- The hard core of a foam toy quadcopter: it joins four arms and carries battery, circuit board and housing. Make 100,000 a year.
- Datum: craft's centre, u along the battery, v across it, +z to the belly.
- Rotor axes at u = ±71.5 and v = ±61.5 mm. Each arm is a channel open toward −z, roof at z = 2.2, 5.6 mm wide inside at its root and 4.4 mm farther out. Measured inboard from the rotor axis it ends at 39.1 mm, has a 1.4 mm screw at 35.5 mm, in a boss that ends at z = 1.2, and a 1.5 mm hole at 31.3 mm.
- Landing pushes each arm toward −z with 11 N, 6.6 mm inboard of the rotor axis.
- The rotors may shift by 1 mm at most.
- Housing: joint at z = 2; screws at (−17, ±20.5) and (32, ±20), seats at z = 7.2.
- Battery rests at z = −2. Board at z = −8, screws at (±22, ±11.5).
- Battery socket: 3.8 mm along u and 7 mm along v, centred at (−24.7, 0); it stands on the board and rises through the frame to z = 2.9.
- Slide switch: 8.5 × 3.7 mm, centred at (19, −18), rests at z = 3.
- Propellers of 37.5 mm radius turn on the arms' −z side, in ducts of 40 mm radius.
- All wires cross from arms and belly to the board with their plugs on.

Landing decides the shape. Each arm is bent by 11 N, and the load should cross the frame to the opposite arm. So a shallow tray with 0.8 mm walls carries four stubs, tied in pairs by two spars 1.2 mm wide and 5 mm deep.

At the tray's edge, 39.3 mm from the rotor axis, the moment is 11 × 32.7 = 360 N·mm. The spars alone give 2 × 1.2 × 5²/6 = 10 mm³, hence 36 MPa. PA6 stands that with little to spare, and injection moulding forms the whole frame in one piece. Solid, the two slopes beside the arm at u = −71.5 would be 3 mm thick with the tray's wall, nearly four times the walls elsewhere: they would sink and slow each shot. So each is cored from below by a slot 1.3 mm wide, which leaves walls of 0.8 to 0.9 mm.

One screw would let an arm slew. Two keys across each stub fill the arm's channel with 0.05 mm of play a side, 8.9 mm apart, and hold the rotor within about 0.4 mm.

Posts rise to the housing's screws and drop to the board's. Windows in the floor pass the wires' plugs and save weight.

CAD program (CadQuery, mm):

```python
"""Centre frame."""

from math import sqrt
import cadquery as cq

SIDES = (1, -1)
WALL = 1
SKIN = 0.8
DRAFT, FINE_DRAFT = 1, 0.6
PILOT_D = 1.1
CLEAR_D = 1.5
POST_D = 3.2
PILOT_DEPTH = 4.8
CUP_FLOOR = 1
LONG_ARM, SHORT_ARM = 71.5, 61.5
ROTORS = [(135, LONG_ARM, 174), (45, SHORT_ARM, 48), (-45, LONG_ARM, 42), (-135, SHORT_ARM, 6.5)]
BAY_TURN = -45
HULL_R, HULL_BACK, HULL_CORNER, HULL_FLANK, SHELF_V = 39.3, -21, (35.9, 22.5), (11, 31), 15.4
FLOOR = -2
HULL_SEAM = 2
SHELF = 3
FLOOR_LOW = FLOOR - SKIN
SPAR_W, SPAR_LOW, SPAR_END, SPAR_APART, SPAR_BOW = 1.2, -7.8, -4.4, 2.55, 4.5
BAY_TO = 27
SHELF_BEVEL = 3
NECK_BLEND = 1
HULL_SCREWS = [(u, s * v) for u, v in ((-17, 20.5), (32, 20)) for s in SIDES]
HULL_JOINT = 7.2
SWITCH_AT = (19, -18)
SWITCH_BASE = 3
SWITCH_L = 8.5
NOSE_DROP_U = 21
WINDOW_V = 18
BOARD_V = 14.8
BOARD_H = -8
BOARD_SCREWS, CANOPY_SCREWS = [(-22, -11.5), (22, 11.5)], [(-22, 11.5), (22, -11.5)]
PLUG_U = -24.7
ARM_TOP, ARM_W, ROOT_X, ROOT_R, ROOT_W, PIN_X, PIN_D, STUB_END = 3, 6.4, -35.5, 4.3, 7.6, -31.3, 1.4, -29
ARM_ROOF = ARM_TOP - SKIN
KEY_X, KEY_H, KEY_PLAY, KEY_CHAMFER = -38.7, 2.2, 0.05, 0.3


def rect(x0, x1, y0, y1, r=0):
    plan = cq.Sketch().push([((x0 + x1) / 2, (y0 + y1) / 2)]).rect(abs(x1 - x0), abs(y1 - y0))
    return plan.reset().vertices().fillet(r).reset() if r else plan.reset()


def discs(d, *centres):
    return cq.Sketch().push(centres).circle(d / 2).reset()


def polygon(points):
    return cq.Sketch().polygon([*points, points[0]])


def raised(plans, z0, z1, draft=DRAFT):
    """The plans raised from height z0 to z1; they narrow toward z1 by the draft."""
    body = cq.Workplane()
    for plan in plans:
        prism = cq.Workplane().placeSketch(plan).extrude(abs(z1 - z0), taper=draft)
        body = body.union(prism if z1 > z0 else prism.mirror("XY"))
    return body.translate((0, 0, z0))


def turned(profile):
    """A solid of revolution about z through (radius, height) points."""
    return cq.Workplane("XZ").polyline(profile).close().revolve(360, (0, 0, 0), (0, 1, 0))


def hull_plan(inset=0):
    half = [(-HULL_R, SHELF_V), (HULL_BACK, SHELF_V), (HULL_BACK, HULL_FLANK[1]), HULL_FLANK, HULL_CORNER]
    outline = cq.Wire.makePolygon([(u, -v) for u, v in half] + half[::-1], close=True)
    outline = outline.fillet2D(3.5, [p for p in outline.Vertices() if p.X > HULL_CORNER[0] - 0.1])
    if inset:
        outline = outline.offset2D(-inset, "intersection")[0]
    ducts = [(0, SHORT_ARM), (0, -SHORT_ARM), (LONG_ARM, 0), (-LONG_ARM, 0)]
    return cq.Sketch().face(outline).push(ducts).circle(HULL_R + inset, mode="s").reset()


ARM_PLACES = [cq.Location((0, 0, 0), (0, 0, 1), a - BAY_TURN) * cq.Location((r, 0, 0)) for a, r, _ in ROTORS]


def at_arms(body):
    """The body repeated at each arm."""
    return cq.Workplane(obj=cq.Compound.makeCompound([body.val().moved(place) for place in ARM_PLACES]))


def neck_blends():
    """The fillets between a stub's neck and the hull."""
    y = ROOT_W / 2 + NECK_BLEND
    x = -sqrt((HULL_R - NECK_BLEND) ** 2 - y ** 2)
    return [
        polygon([(x, 0), (x, s * y), (x * 1.04, s * y * 1.04), (-HULL_R - 1, 0)])
        .push([(x, s * y)])
        .circle(NECK_BLEND, mode="s")
        .reset()
        for s in SIDES
    ]


def root_key(x, width):
    """A rib across a stub, from x outward, that fills the channel of an arm of that width and keeps it from slewing about its screw."""
    half = width / 2 - WALL - KEY_PLAY
    key = raised([rect(x, x + SKIN, -half, half)], FLOOR, FLOOR + KEY_H)
    return key.faces(">Z").edges("|X").chamfer(KEY_CHAMFER)


def floor_windows():
    """Ways through the frame's floor for the battery socket and for every harness with its plug on, and others that save weight."""
    bays = [rect(a * 4.5, a * 19.5, b * 6, b * (WINDOW_V if a == b else 13.2), 2) for a in SIDES for b in SIDES]
    drops = [
        rect(NOSE_DROP_U - 5, NOSE_DROP_U + 3, BOARD_V - 0.4, WINDOW_V, 1),
        rect(SWITCH_AT[0] - 3, SWITCH_AT[0] + 3, -BOARD_V - 0.2, -WINDOW_V - 0.8, 1),
    ]
    motors = [
        rect(-28.9, PLUG_U + 2.3, -3.8, 3.8, 0.5),
        rect(24, 29.6, -2.5, 2.5, 1),
        *[rect(-1.9, 1.9, s * 12, s * WINDOW_V, 0.5) for s in SIDES],
    ]
    middle = [rect(u0, u1, -2.8, 2.8, 1.5) for u0, u1 in ((-19, -4.5), (4.5, 21.5))]
    return [*bays, *drops, *motors, *middle, polygon([(17, 21.5), (28, 19.5), (28, 23), (20, 25)])]


def spars():
    """Two pairs of ribs that tie each stub to the opposite one; the long pair bows round the battery socket."""
    tip, root = LONG_ARM + STUB_END, LONG_ARM - HULL_R
    half = [(tip, SPAR_APART), (LONG_ARM + ROOT_X + 2, SPAR_APART), (root, SPAR_APART + 0.6), (BAY_TO, SPAR_BOW)]
    line = half + [(-u, v) for u, v in half[::-1]]
    long = polygon([(u, v + SPAR_W / 2) for u, v in line] + [(u, v - SPAR_W / 2) for u, v in line[::-1]])
    short = [
        rect(s * SPAR_APART - SPAR_W / 2, s * SPAR_APART + SPAR_W / 2, -SHORT_ARM - STUB_END, SHORT_ARM + STUB_END)
        for s in SIDES
    ]
    taper = turned([(0, SPAR_END), (-STUB_END, SPAR_END), (-ROOT_X + 1, SPAR_LOW - 0.1), (0, SPAR_LOW - 0.1)])
    long_rib = raised([long], FLOOR_LOW, SPAR_LOW, FINE_DRAFT)
    return (
        long_rib.union(long_rib.mirror("XZ"))
        .union(raised(short, FLOOR_LOW, SPAR_LOW, FINE_DRAFT))
        .cut(at_arms(taper))
    )


# lies under an arm's root: its neck, the bulge round the screw, and the beam
root_plans = [
    rect(-HULL_R - 1, ROOT_X, -ROOT_W / 2, ROOT_W / 2),
    discs(2 * ROOT_R, (ROOT_X, 0)),
    rect(ROOT_X, STUB_END, -ARM_W / 2, ARM_W / 2),
]
stub = (
    raised([*root_plans, *neck_blends()], FLOOR_LOW, FLOOR, 0)
    .union(raised([discs(POST_D, (ROOT_X, 0))], FLOOR, ARM_ROOF - CUP_FLOOR, FINE_DRAFT))
    .union(raised([discs(PIN_D, (PIN_X, 0))], FLOOR, ARM_ROOF + 0.2, FINE_DRAFT))
    .union(raised([discs(PIN_D - 0.1, (PIN_X, 0))], ARM_ROOF + 0.2, ARM_ROOF + 0.5, 30))
    .union(root_key(KEY_X, ROOT_W))
    .union(root_key(STUB_END - SKIN, ARM_W))
    .cut(raised([discs(PILOT_D, (ROOT_X, 0))], FLOOR_LOW, ARM_ROOF, 0))
)

# slopes beside the arm at u = -71.5, which lead up to the housing's shelf at z = 3
bevel_ring = turned([
    (HULL_R + 0.1, FLOOR - 0.5),
    (HULL_R + SHELF_BEVEL, FLOOR - 0.5),
    (HULL_R + SHELF_BEVEL - 0.1, SHELF),
    (HULL_R + 0.1, SHELF - 2),
])
bevel = (
    raised([rect(-HULL_R, -27, -SHELF_V + 0.05, SHELF_V - 0.05)], FLOOR - 0.5, SHELF, 0)
    .intersect(bevel_ring.translate((-LONG_ARM, 0, 0)))
    .cut(raised([rect(-HULL_R, -27, -ROOT_R, ROOT_R)], FLOOR - 1, SHELF, 0))
)

# slots that hollow the slopes from below, so that they don't sink
near, far = HULL_R + SKIN + 0.1, HULL_R + SHELF_BEVEL - SKIN
core_ring = turned([
    (near, FLOOR_LOW - 0.1),
    (far, FLOOR_LOW - 0.1),
    (far - 0.07, SHELF - 1.55),
    (near + 0.06, SHELF - 2.4),
])
cores = raised(
    [rect(-HULL_R, -27, s * (ROOT_R + SKIN), s * (SHELF_V - SKIN - 0.1)) for s in SIDES], FLOOR_LOW - 0.1, SHELF
).intersect(core_ring.translate((-LONG_ARM, 0, 0)))

shelf_gaps = [
    rect(-HULL_R, -30, s * ROOT_R, s * 20).push([(-LONG_ARM, 0)]).circle(HULL_R + 2, mode="i").reset() for s in SIDES
]
wire_notch = raised([rect(-HULL_R - 1.5, -HULL_R + 1, -2.8, 2.8)], HULL_SEAM, FLOOR)
frame = (
    raised([hull_plan()], HULL_SEAM, FLOOR_LOW)
    .cut(raised([hull_plan(SKIN)], HULL_SEAM, FLOOR))
    .cut(raised(shelf_gaps, SHELF - 2, SHELF, 0))
    .union(bevel)
    .cut(cores)
    .cut(at_arms(wire_notch))
    .union(at_arms(stub))
    .union(spars())
)

# Posts with pilot holes and a lead-in
frame = (
    frame.union(raised([discs(POST_D, *HULL_SCREWS)], FLOOR, HULL_JOINT, FINE_DRAFT))
    .cut(raised([discs(PILOT_D, *HULL_SCREWS)], HULL_JOINT, HULL_JOINT - PILOT_DEPTH, FINE_DRAFT))
    .cut(raised([discs(CLEAR_D, *HULL_SCREWS)], HULL_JOINT, HULL_JOINT - 0.3, 35))
    .union(raised([discs(POST_D + 0.2, *BOARD_SCREWS, *CANOPY_SCREWS)], FLOOR_LOW, BOARD_H))
    .cut(raised([discs(PILOT_D, *BOARD_SCREWS, *CANOPY_SCREWS)], BOARD_H, FLOOR_LOW + 0.1, FINE_DRAFT))
)

# Cradle of the switch
u, v = SWITCH_AT
cradle = [rect(u + s * 3.5, u + s * 5.7, v - 1.5, v + 1.5) for s in SIDES]
cheeks = [rect(u + s * (SWITCH_L / 2 + 0.1), u + s * 5.6, v - 1.4, v + 1.4) for s in SIDES]
frame = (
    frame.union(raised(cradle, FLOOR, SWITCH_BASE, FINE_DRAFT))
    .union(raised(cheeks, SWITCH_BASE, SWITCH_BASE + 2.5, FINE_DRAFT))
    .cut(raised(floor_windows(), FLOOR_LOW, FLOOR, 0))
)

result = frame
```
